- The driven wheel of a toy aircraft's rotor: it turns at 7,500 rpm when its pinion turns at 39,750.
- Datum: the underside of the lower shaft bearing, on the rotor axis, z up.
- Pinion: acetal, 10 teeth, module 0.4, 20°, shifted +0.42, on an axis 12.6 away, toothed from z −0.6 to z −3.8.
- Shaft: knurled end 1.9 dia, from z −3.7 up to z −0.45; from there it widens to the 1.99 journal, which begins at z −0.3. The wheel is pushed on from below.
- The shaft's lift of 0.65 N passes through the wheel into the bearing's inner ring, 2.9 outside. The outer ring must not be touched.
- A fixed floor lies at z −4.8, and fixed posts come within 11.7 of the axis.
- Cooling air for the motor has to get down past the wheel.
- Peak torque 7 mN m. Runs dry.
- 400,000 a year.

The speeds ask for 5.3 to 1, so 53 teeth. With the pinion shifted by +0.42, a shift of −0.42 here keeps the centres at 0.4 x 63 / 2 = 12.6 mm.

Acetal moulds fine teeth well, but the pinion is acetal too, and plain acetal wears fast on itself when dry, here at a pitch-line speed of 8.3 m/s, with the teeth sliding at up to about 4.8 m/s. The wheel must therefore be moulded in acetal filled with about 20 % PTFE, and the wear of its teeth needs a life test. The tooth force is 7 / 10.6 = 0.66 N on a 2 mm face. With a form factor of 0.3 that is about 3 MPa, so the teeth could hardly break; their wear is the weak point.

The web is cut away to six spokes 1.2 mm wide, which lets the air through and saves mass on the rotor.

A nose of 2.9 mm stands up from the hub and meets only the inner ring, with 0.05 mm of end play. The shaft's 1.99 mm journal reaches 0.25 mm into the nose, where a plain bore would overlap it by 0.17 mm, so the mouth has a counterbore 2.1 mm wide and 0.45 mm deep. Below that the bore is 1.82 mm, tight on 2.8 mm of the knurl. That grip carries both torque and lift, so its creep needs a life test.

The part in FreeCAD (millimetres):

```python
"""Main gear. It is drawn with its underside on z = 0, which is z -3.4 from the bearing's underside.

MOTOR_Z, GEAR_Z and CARRIER_Z count from a plane 4.2 above the bearing's underside.
"""

import math
import FreeCAD as App
import Part
from FreeCAD import Vector

WALL = 1
BOSS_DRAFT = 0.6
DRAFT = 1
MODULE = 0.4
GEAR_TEETH = 53
SHIFT = 0.42
BACKLASH = 0.05
MOTOR_Z = -3.2
GEAR_W, GEAR_Z, GEAR_HUB_D, GEAR_HUB_L = 2, -7.6, 4.4, 2.6
BEARING_RING = 2.9
TIGHT = 0.08
CARRIER_Z = MOTOR_Z - WALL
END_PLAY = 0.05  # set with a shim as the gear is pressed on
KNURL_D = 1.9
COUNTERBORE_D, COUNTERBORE_L = 2.1, 0.45  # clears the shaft's 1.99 journal, which reaches 0.25 into the nose


def tan(degrees):
    return math.tan(math.radians(degrees))


def turned(u, v, degrees):
    """The point u, v turned about the axis by that angle."""
    c, s = math.cos(math.radians(degrees)), math.sin(math.radians(degrees))
    return Vector(u * c - v * s, u * s + v * c, 0)


def post(radius, root, tip, draft=BOSS_DRAFT):
    """A round boss or cored hole along z: that radius at its tip, wider by the draft at its root."""
    length, wide = abs(tip - root), radius + abs(tip - root) * tan(draft)
    base = Vector(0, 0, min(root, tip))
    if draft:
        low, high = (wide, radius) if root < tip else (radius, wide)
        return Part.makeCone(low, high, length, base)
    return Part.makeCylinder(radius, length, base)


def lead_in(radius, mouth, way, size=0.3):
    """The chamfer at the mouth of a hole that goes up (1) or down (-1) from there."""
    return post(radius - 0.1, mouth, mouth + way * (size + 0.1), 45)


def toothed(teeth, shift, addendum=1.0):
    """The outline of a 20 degree involute spur gear, with a tooth on +x."""
    pressure, pitch = math.radians(20), MODULE * teeth / 2
    base, root, tip = pitch * math.cos(pressure), pitch + MODULE * (shift - 1.25), pitch + MODULE * (shift + addendum)

    def half_angle(radius):
        lean = math.acos(min(base / radius, 1))
        thickness = MODULE * (math.pi / 2 + 2 * shift * math.tan(pressure)) - BACKLASH
        return math.degrees(thickness / 2 / pitch + math.tan(pressure) - pressure - math.tan(lean) + lean)

    start, step = max(base, root), 360 / teeth
    radii = [start, (start + tip) / 2, tip]
    edges = []

    def line(a, b):
        edges.append(Part.LineSegment(a, b).toShape())

    for angle in (k * step for k in range(teeth)):
        for side in (-1, 1):
            edges.append(Part.Arc(*[turned(r, 0, angle + side * half_angle(r)) for r in radii]).toShape())
            if root < base:
                line(*[turned(r, 0, angle + side * half_angle(base)) for r in (root, base)])
        line(*[turned(tip, 0, angle + side * half_angle(tip)) for side in (-1, 1)])
        line(turned(root, 0, angle + half_angle(root)), turned(root, 0, angle + step - half_angle(root)))
    return Part.Face(Part.Wire(Part.sortEdges(edges)[0]))


def make_main_gear():
    nose = CARRIER_Z - END_PLAY - GEAR_Z
    gear = toothed(GEAR_TEETH, -SHIFT).extrude(Vector(0, 0, GEAR_W))
    gear = gear.cut(post(8.8, GEAR_W, 0, DRAFT))
    spoke = Part.makeBox(7.6, 1.2, 1.3, Vector(5.4 - 7.6 / 2, -1.2 / 2, 0))
    added = [spoke.rotated(Vector(0, 0, 0), Vector(0, 0, 1), k * 60) for k in range(6)]
    added.append(post(GEAR_HUB_D / 2, 0, GEAR_HUB_L, DRAFT))
    added.append(post(BEARING_RING / 2, GEAR_HUB_L, nose, 0))
    gear = gear.multiFuse(added).removeSplitter()
    gear = gear.cut(post((KNURL_D - TIGHT) / 2, nose, 0, 0))
    gear = gear.cut(post(COUNTERBORE_D / 2, nose, nose - COUNTERBORE_L, 0))
    gear = gear.cut(lead_in(KNURL_D / 2 - 0.15, nose - COUNTERBORE_L, -1, 0.2))
    return gear.removeSplitter()


result = make_main_gear()
Part.show(result)
```
